The nose of a 3.2 kg floor robot rests on one swivelling wheel. It turns on a fixed 3 mm steel pin, 30 mm long, whose axis is 9.5 mm above the floor. The fork's pocket is 20.8 mm wide; measured along the direction of travel it is 20.4 mm long in the middle and narrows to 15.4 mm at both sides. When the drive wheels hang free the wheel takes up to 18 N, and it rolls at 0.31 m/s over tiles, joints and rugs among dust and hair. The robot often turns on the spot, which swings the fork round. Nobody will oil it. Yearly need: 200,000.

With the pin 9.5 mm up, the wheel is 19 mm across. The pocket's narrowing sides suggest a barrel, and so does the swivelling: a wide cylinder would scrub at its edges as the fork swings, while a crowned one turns on its middle. The wheel is 20 mm wide and falls to 14 mm across at its ends.

Acetal slides dry on steel, so the wheel runs straight on the pin with no bush. The bore is 3.15 mm in the middle and opens toward both ends, because two core pins meet there and each needs draft.

A solid barrel would be over 7 mm thick and would sink as it cools. Ring-shaped hollows, 9 mm deep from each side, leave a hub, a rim and a 2 mm web between them. The mould parts at the crown, the largest diameter.

The model, in build123d:

```python
"""Caster wheel. Its axis is z, which points to the robot's left; the origin lies in the wheel's middle, 9.5 mm above the floor."""

from build123d import *

ADD = Mode.ADD
CUT = Mode.SUBTRACT
SIDES = (1, -1)  # left, right
DRAFT = 0.6  # degrees
CASTER_WHEEL_D, CASTER_WHEEL_END_D, CASTER_WHEEL_W = 19, 14, 20
PIN_D = 3


def disc(d, at=(0, 0)):
    return Face(Wire.make_circle(d / 2, Plane((at[0], at[1], 0), x_dir=(0, 1, 0), z_dir=(0, 0, 1))))


def outline(points, r=0):
    """A polygon whose corners (x, y) have the radius r, and (x, y, radius) their own."""
    if sum(a[0] * b[1] - a[1] * b[0] for a, b in zip(points, [*points[1:], points[0]])) < 0:
        points = points[::-1]
    face = Face(Wire.make_polygon([(p[0], p[1], 0) for p in points]))
    for p in points:
        if radius := p[2] if len(p) > 2 else r:
            face = face.fillet_2d(radius, [face.vertices().sort_by_distance((p[0], p[1], 0))[0]])
    return face


def prism(face, z0, z1, draft=DRAFT, on=Plane.XY):
    """The face, set at z0 and drawn to z1; it narrows on the way by the draft."""
    way = Vector(0, 0, z1 - z0)
    solid = Solid.extrude(face.moved(Location((0, 0, z0))), way)
    if draft:
        walls = [f for f in solid.faces() if abs(f.normal_at().Z) < 0.5]
        solid = solid.draft(walls, Plane((0, 0, z0), z_dir=way), draft)
    return solid.moved(on.location)


def pad(faces, z0, z1, mode=ADD, draft=DRAFT, on=Plane.XY):
    """A drafted extrusion of one face or several: a pad, or with CUT a pocket whose mouth is at z0."""
    add([prism(f, z0, z1, draft, on) for f in (faces if isinstance(faces, list) else [faces])], mode=mode)


def turned(profile, mode=ADD, at=((0, 0),), on=Plane.XY):
    """A profile of (r, z) revolved about upright axes."""
    solid = Solid.revolve(outline(profile).moved(Plane.YZ.location), 360, Axis.Z)
    add([solid.moved(on.location * Location((p[0], p[1], 0))) for p in at], mode=mode)


def running_bore(half):
    """Runs on a 3 mm pin; it opens toward both ends."""
    for s in SIDES:
        pad(disc(PIN_D + 0.15), 0, s * half, CUT, -DRAFT)


r, end, half = CASTER_WHEEL_D / 2, CASTER_WHEEL_END_D / 2, CASTER_WHEEL_W / 2
with BuildPart() as wheel:
    with BuildSketch(Plane.XZ):
        with BuildLine():
            ThreePointArc((end, -half), (r, 0), (end, half))
            Polyline((end, half), (0, half), (0, -half), (end, -half))
        make_face()
    revolve(axis=Axis.Z)
    for s in SIDES:
        turned([(3.2, s * half), (3.5, s), (5.6, s), (5.8, s * half)], CUT)
    running_bore(half)

result = wheel.part
```
